Design the propeller guard for a 52 g toy quadcopter that children fly indoors. It must keep walls and chair legs off the blades from every side. When the craft lands on its back, the guard carries it, about 0.13 N at each corner, with the hubs off the floor.

It mounts on four round towers at x, y = ±32.5 mm. Take their flat tops as z = 0. They are 10.37 to 10.465 mm across and straight down to z = -2.6; the arms' fillets begin at -3.0. The propellers are 55 mm across. Their blades run between z = 2.3 and 5.1, and at the tips between 3.2 and 4.3. The hubs are 3.8 across, from a shoulder at z = 1.9 up to 5.7. A forked lever 1 mm thick must get under that shoulder.

Owners replace the guard at home without touching a screw. Stay within 145 mm square. We make 200,000 a year.

One closed loop guards all four rotors, and no rim is spent between them. It is injection moulded in PP, which bends in a crash where a stiffer plastic would crack.

Each collar has a 10.32 mm bore, a push fit on the tower, and a lip that rests on the tower's top. The collar ends at z = 0.7, which leaves 1.2 mm under the hub's shoulder for the lever.

Two spokes per collar run outward below the propeller, nearly 4 mm under the blade tips. Lugs 5 mm high lift the rim to blade height. The rim is 1.4 wide and 2.6 high, and its inner face clears the tips by 30.6 - 27.5 = 3.1 mm. The loop measures 129 mm along a side.

The corners stand out furthest and carry the craft on its back, so they have pads 2.2 mm thick. Their crests and pips reach z = 7.3, and upside down the hubs stay 1.6 mm off the floor. The thin rim between spokes remains the weak place in a hard side knock.

CAD program (build123d, mm):

```python
"""Guard. Its heights count from the collars' underside, 2.9 below the towers' tops."""

import math
from build123d import *

ROTOR = 32.5  # each rotor axis from the centre, in x and in y
SEAM = 22  # height above the floor of the seam between the craft's two shells; TOWER_TOP counts from it
DRAFT = 1
TOWER_D = 10.4
TOWER_TOP = 8.3
GUARD_Z = SEAM + 5.4
COLLAR_D, COLLAR_H, COLLAR_LIP_D = 12, 3.6, 9.4
COLLAR_BORE, COLLAR_LEAD = TOWER_D - 0.08, 0.3  # push fit on the tower
COLLAR_SEAT = SEAM + TOWER_TOP - GUARD_Z
LOBE_R, NOTCH_R, RIM_T, RIM_H, RIM_Z = 32, 4.4, 1.4, 2.6, 5.0
SPOKE = [  # radius, sweep, width, and the depth
    (5.5, -1.3, 3.0, 3.2), (9, -1.3, 2.7, 3.1), (13, -0.9, 2.3, 2.9), (17, -0.4, 2.0, 2.7),
    (21, 0.5, 1.9, 2.5), (24.5, 1.4, 1.8, 2.3), (28, 2.6, 1.7, 2.1), (31.1, 3.8, 1.7, 2.0)]
SPOKE_SOLE, SPOKE_Z = 0.1, 1.2  # the spokes lie level, 4 under the blades' tips: their underside and their parting
LUG = [(2.9, RIM_Z), (2.0, 1.8), (1.0, 0)]  # half width and height of the lug that joins a spoke to the rim
LUG_LEAN, PIP_D, PIP_H = 3, 1.1, 1.0
BUMPER_T, BUMPER_ARC, CREST_H = 2.2, 19, 1.8
NOTCH_BOSS_D, NOTCH_BOSS_ANGLE = 2.2, 58


def tan(degrees):
    return math.tan(math.radians(degrees))


def arm_place(corner, along=0, z=0):
    """A frame on an arm: x runs outward from the rotor axis."""
    sx, sy = corner
    return Location((sx * ROTOR, sy * ROTOR, z), (0, 0, math.degrees(math.atan2(sy, sx)))) * Pos(along, 0, 0)


def turned(*outline):
    """A solid of revolution about z from (radius, height) corners."""
    with BuildPart() as part:
        with BuildSketch(Plane.XZ):
            with BuildLine():
                Polyline(*outline, close=True)
            make_face()
        revolve(axis=Axis.Z)
    return part.part


def pin(d, root, tip, draft=DRAFT):
    """A round boss or core pin that is d across at its tip and widens toward its root."""
    return turned((0, root), (d / 2 + abs(tip - root) * tan(draft), root), (d / 2, tip), (0, tip))


NOTCH_Y = ROTOR + math.sqrt((LOBE_R + NOTCH_R) ** 2 - ROTOR ** 2)
RIM_R = LOBE_R - RIM_T / 2
RIM_IN = LOBE_R - RIM_T
LUG_IN = RIM_IN - (RIM_Z - SPOKE_Z) * tan(LUG_LEAN)


def rim_section(plane):
    lean = RIM_H * tan(DRAFT)
    with BuildSketch(plane) as section:
        Polygon((-RIM_T / 2, 0), (RIM_T / 2, 0), (RIM_T / 2 - lean, RIM_H), (lean - RIM_T / 2, RIM_H), align=None)
        fillet(section.vertices().group_by(Axis.Y)[-1], 0.35)
    return section.sketch


def spoke():
    """One swept spoke along +x from a rotor axis, with its lug under the rim and its pip on top."""
    sections = []
    for radius, sweep_by, width, depth in SPOKE:
        out = Vector(math.sqrt(radius ** 2 - sweep_by ** 2), sweep_by, 0)
        plane = Plane(out + Vector(0, 0, SPOKE_SOLE), x_dir=Vector(-out.Y, out.X, 0), z_dir=out)
        side = [(width / 3, 0), (width / 2, depth / 5), (width / 2, depth * 0.7), (width / 5, depth)]
        sections.append(plane * Face(Wire.make_polygon(side + [(-x, z) for x, z in side[::-1]])))
    end = math.degrees(math.asin(SPOKE[-1][1] / SPOKE[-1][0]))
    with BuildPart() as lug:
        with BuildSketch(Plane.YZ):
            Polygon(*LUG, *[(-y, z) for y, z in LUG[::-1]], align=None)
        extrude(amount=LOBE_R + 1, dir=(1, 0, 0))
        add(turned((RIM_IN, RIM_Z), (LUG_IN, SPOKE_Z), (LUG_IN + 0.03, 0), (LOBE_R - 0.2, 0), (LOBE_R, RIM_Z)).rotate(Axis.Z, 180), mode=Mode.INTERSECT)
        with Locations((RIM_R, 0)):
            add(pin(PIP_D - 0.2, RIM_Z - 0.2, RIM_Z + RIM_H + PIP_H, 2))
    with BuildPart() as part:
        loft(sections)
        add(lug.part.rotate(Axis.Z, end))
    return part.part


def bumper():
    """The thick, crested pad at a lobe's outer corner, on +x from its rotor axis."""
    middle, top = LOBE_R - RIM_T + 0.2 + BUMPER_T / 2, RIM_Z + RIM_H - 0.2
    with BuildPart() as part:
        for z, arc, thick in (RIM_Z, BUMPER_ARC, BUMPER_T), (top, BUMPER_ARC - 0.5, BUMPER_T - 0.15), (top + 0.5, BUMPER_ARC * 0.6, BUMPER_T - 0.4), (top + CREST_H, BUMPER_ARC * 0.3, BUMPER_T - 0.8):
            with BuildSketch(Plane.XY.offset(z)):
                SlotArc(Edge.make_circle(middle, start_angle=-arc / 2, end_angle=arc / 2), thick)
        loft(ruled=True)
        with Locations((middle, 0)):
            add(pin(PIP_D, top + 1, top + CREST_H + PIP_H, 2))
    return part.part


def collar():
    """It is pushed onto a tower until its lip rests on top, and pulls straight off once the propeller is off."""
    r, lip, bore = COLLAR_D / 2, COLLAR_LIP_D / 2, COLLAR_BORE / 2
    return turned((bore, COLLAR_LEAD), (bore + COLLAR_LEAD * tan(30), 0), (r, 0), (r, SPOKE_Z), (r - 0.04, COLLAR_H - 0.3), (r - 0.3, COLLAR_H),
                  (lip, COLLAR_H), (lip, COLLAR_SEAT), (bore, COLLAR_SEAT))


lean = math.degrees(math.atan2(NOTCH_Y - ROTOR, ROTOR))  # where a lobe hands over to a notch
out = Vector(math.cos(math.radians(lean)), -math.sin(math.radians(lean)), 0)
meet = Plane(Vector(ROTOR, ROTOR, RIM_Z) - out * RIM_R, x_dir=out, z_dir=out.cross(Vector(0, 0, 1)))
with BuildPart() as side:
    revolve(rim_section(meet), Axis((ROTOR, ROTOR, 0), (0, 0, -1)), 270 - 2 * lean)
    revolve(rim_section(meet), Axis((0, NOTCH_Y, 0), (0, 0, -1)), 180 - 2 * lean)
    with Locations((0, NOTCH_Y)):
        with PolarLocations(NOTCH_R - 0.1, 3, 270 - NOTCH_BOSS_ANGLE, 2 * NOTCH_BOSS_ANGLE, endpoint=True):
            add(pin(NOTCH_BOSS_D, RIM_Z, RIM_Z + RIM_H - 0.5))
    with Locations(arm_place((1, 1))):
        add(bumper())
with BuildPart() as spokes:
    with Locations((ROTOR, ROTOR)):
        add(collar())
        add(spoke().mirror(Plane.XZ))
        add(spoke().mirror(Plane.XZ).rotate(Axis.Z, 90))
    mirror(about=Plane.YZ)
    mirror(about=Plane.XZ)
with BuildPart() as part:
    with PolarLocations(0, 4):
        add(side.part)
    add(spokes.part)

result = part.part
```
